Eight sample cells take turns in our spectrophotometer's beam, 45° apart. Design their carrier, which lifts out for rinsing with water or ethanol; 3,000 a year.

Heights are from the top of the hub's 24 mm platter. A 3 mm pin stands 6 mm above it, 8.5 mm off the axis. A knob, 23 mm across, clamps down with up to 350 N. Its M6 screw enters the hub's thread by 4.5 mm, and must not catch at a wrong angle.

The beam is level at -20.5 mm, 10.3 mm to the left of the axis as the light travels, and measures the cell 52 mm before the axis. A sensor below that place needs an 8 x 4 mm magnet under the first cell.

Cells are 12.5 x 12.5 x 45 mm, with their floor at -29 mm. A leaf spring pushes each into a corner with 4 N; its screw sits 17.5 mm out on the diagonal, at -4.5 mm.

The tub is 152 mm across at the top, 130 mm below +3 mm, with its floor at -38 mm.

Eight equal pockets call for a mould. Black PBT with 30% glass stands the rinsing and reflects little light.

The pockets' radius is √(52² + 10.3²) = 53 mm. Each is skewed by 11.25° to its radius, so the beam leaves midway between two pockets on the far side.

A pocket is 12.66 mm wide at its floor and widens upwards, with a lead-in at the mouth. The beam openings reach 17 mm up from the floor and are open below, so blades in the mould form them without slides and liquid drains out. A trough 5 mm deep leaves 12.5 mm of each cell to grip.

A flared ring finds the platter, and a seat ring with a slot for the pin lands on it. At a wrong angle the seat rides 6 mm up on the pin, more than the screw's 4.5 mm. The knob presses straight over this ring: 350 N on about 123 mm² is 3 MPa.

Eight feet, 5 mm long, carry it on the table. The first is wider and holds the magnet.

CAD program (CadQuery, mm):

```python
"""Carousel. Its axis is Z, and the light travels towards +X.

Heights are from the table under the instrument: the top of the hub's platter, the brief's zero, is at 126.5.
"""

from math import cos, radians, sin, tan

import cadquery as cq


def polar(r, angle):
    return r * cos(radians(angle)), r * sin(radians(angle))


PILOT = {2.2: 1.8, 2.9: 2.4, 3.5: 2.9}
BEAM_Z = 106
CELLS, CELL_R, POCKET, POCKET_WALL, CELL_Z = 8, 53, 12.7, 2, BEAM_Z - 8.5
CELL = polar(CELL_R, -90 / CELLS)  # skewed, so that the beam misses the hub and leaves between two cells
LEAF_Z = 122
LEAF_SCREW = 17.5
CAROUSEL_R, CAROUSEL_Z, CAROUSEL_T, TROUGH_W, TROUGH_H, CAROUSEL_FOOT = 75, 135, 2.5, 23, 5, 5
KNOB_TURNS = 5
PLATTER_D = 24
HUB_PIN_R = 8.5
HUB_PIN_H = KNOB_TURNS + 1  # a carousel that rides on the pin keeps the knob's screw out of its thread
PLATTER_Z = CAROUSEL_Z - CAROUSEL_T - HUB_PIN_H
WELL_Z = 86.5


def peg(d, root, tip, draft=0.6, points=((0, 0),)):
    """Round bosses or cored holes, d across at the root and narrowing to the tip."""
    h = abs(tip - root)
    cone = cq.Solid.makeCone(
        d / 2, d / 2 - h * tan(radians(draft)), h, cq.Vector(0, 0, root), cq.Vector(0, 0, 1 if tip > root else -1)
    )
    return cq.Workplane("XY").pushPoints(points).eachpoint(lambda at: cone.moved(at))


def rod(d, z0, z1):
    return cq.Workplane("XY", origin=(0, 0, z0)).circle(d / 2).extrude(z1 - z0)


def pull(sketch, root, tip, draft=0.6):
    """Extrudes a plan from the height root, narrowing to the height tip."""
    solid = cq.Workplane("XY").placeSketch(sketch).extrude(abs(tip - root), taper=draft)
    if tip < root:
        solid = solid.mirror("XY")
    return solid.translate((0, 0, root))


def rect(x0, x1, y0, y1):
    return cq.Sketch().push([((x0 + x1) / 2, (y0 + y1) / 2)]).rect(x1 - x0, y1 - y0).reset()


def beam_slots():
    """The openings for the beam in a pocket's walls, 17 high from its floor."""
    z0, z1 = CELL_Z - POCKET_WALL, 2 * BEAM_Z - CELL_Z
    return pull(rect(5.4, 11, -4, 4), z0, z1, 2.5).union(pull(rect(-11, -5.4, -4, 6.2), z0, z1, 2.5))


def cell_room():
    """A cuvette's room with its lead-in, and the notch across one corner for the spring."""
    mouth = POCKET / 2 + 0.26
    lead = mouth + 1.3
    notch = pull(rect(5, 14, -3.7, 3.7), CAROUSEL_Z, CELL_Z - POCKET_WALL, 3)
    return (
        pull(rect(-mouth, mouth, -mouth, mouth), CELL_Z + 29, CELL_Z, 0.55)
        .union(pull(rect(-lead, lead, -lead, lead), CAROUSEL_Z, CELL_Z + 27, 8))
        .union(notch.rotate((0, 0, 0), (0, 0, 1), 135))
    )


def carousel_body(inset):
    """All that lies under the carousel's top, with the trough in which fingers reach the cells."""
    r = (TROUGH_W**2 / 4 + TROUGH_H**2) / (2 * TROUGH_H)
    trough = (
        cq.Workplane("XZ")
        .moveTo(CELL_R, CAROUSEL_Z - TROUGH_H + r)
        .circle(r + inset)
        .revolve(360, (0, 0, 0), (0, 1, 0))
    )
    return rod(2 * (CAROUSEL_R - inset), WELL_Z, CAROUSEL_Z - inset).cut(trough)


CELL_PLACES = [
    cq.Location((0, 0, 0), (0, 0, 1), 180 + k * 360 / CELLS) * cq.Location((*CELL, 0)) for k in range(CELLS)
]


def at_cells(part):
    """A copy of the part at each cell."""
    return cq.Workplane("XY").pushPoints(CELL_PLACES).eachpoint(lambda at: part.val().moved(at))


under, floor = CAROUSEL_Z - CAROUSEL_T, CELL_Z - POCKET_WALL
home, *others = [at.toTuple()[0][:2] for at in CELL_PLACES]

body = (
    rod(2 * CAROUSEL_R, under, CAROUSEL_Z)
    .union(rod(2 * CAROUSEL_R - 10, LEAF_Z, under))
    .cut(carousel_body(CAROUSEL_T))
)

# Cuvette pockets that hang from the top plate, each with the boss for its spring
top = CAROUSEL_Z - 1
side = 2 * (POCKET / 2 + POCKET_WALL + 0.4)
boss = [(at * cq.Location((*polar(LEAF_SCREW, 135), 0))).toTuple()[0][:2] for at in CELL_PLACES]
pocket = pull(cq.Sketch().rect(side, side).vertices().fillet(1.5).reset(), top, floor)
body = (
    body.union(at_cells(pocket))
    .union(peg(5.2, top, LEAF_Z, points=boss))
    .cut(peg(PILOT[2.2], LEAF_Z, top - 1, points=boss))
    .cut(at_cells(cell_room()))
    .cut(at_cells(beam_slots()))
    .intersect(carousel_body(0))
)

# Flared centring ring, and the seat with its gap for the hub's pin
body = (
    body.union(peg(PLATTER_D + 5.6, under, PLATTER_Z - 7.5))
    .cut(peg(PLATTER_D + 0.2, PLATTER_Z - 3, under))
    .cut(peg(PLATTER_D + 3, PLATTER_Z - 7.5, PLATTER_Z - 2, 16))
    .union(peg(2 * HUB_PIN_R + 3, under, PLATTER_Z, 1))
    .cut(peg(2 * HUB_PIN_R - 2, PLATTER_Z, under, 1))
    .cut(pull(rect(-HUB_PIN_R - 2.2, -HUB_PIN_R + 2.2, -1.62, 1.62), PLATTER_Z, CAROUSEL_Z))
    .cut(rod(6.6, under, CAROUSEL_Z))
)

# Engraved arrow, which meets one on the housing beside the tub when the carousel is at home
index_mark = (
    cq.Workplane("XY", origin=(4 - CAROUSEL_R, 0, CAROUSEL_Z))
    .polyline([(2, 2.5), (-2, 0), (2, -2.5)])
    .close()
    .extrude(-0.4)
)
body = body.cut(index_mark)

# A foot under each pocket; the home magnet is potted in the first
body = (
    body.union(peg(3.5, floor, floor - CAROUSEL_FOOT, 2, others))
    .union(peg(10.6, floor, floor - CAROUSEL_FOOT, points=[home]))
    .cut(peg(8.25, floor - CAROUSEL_FOOT, floor, points=[home]))
)

result = body
```
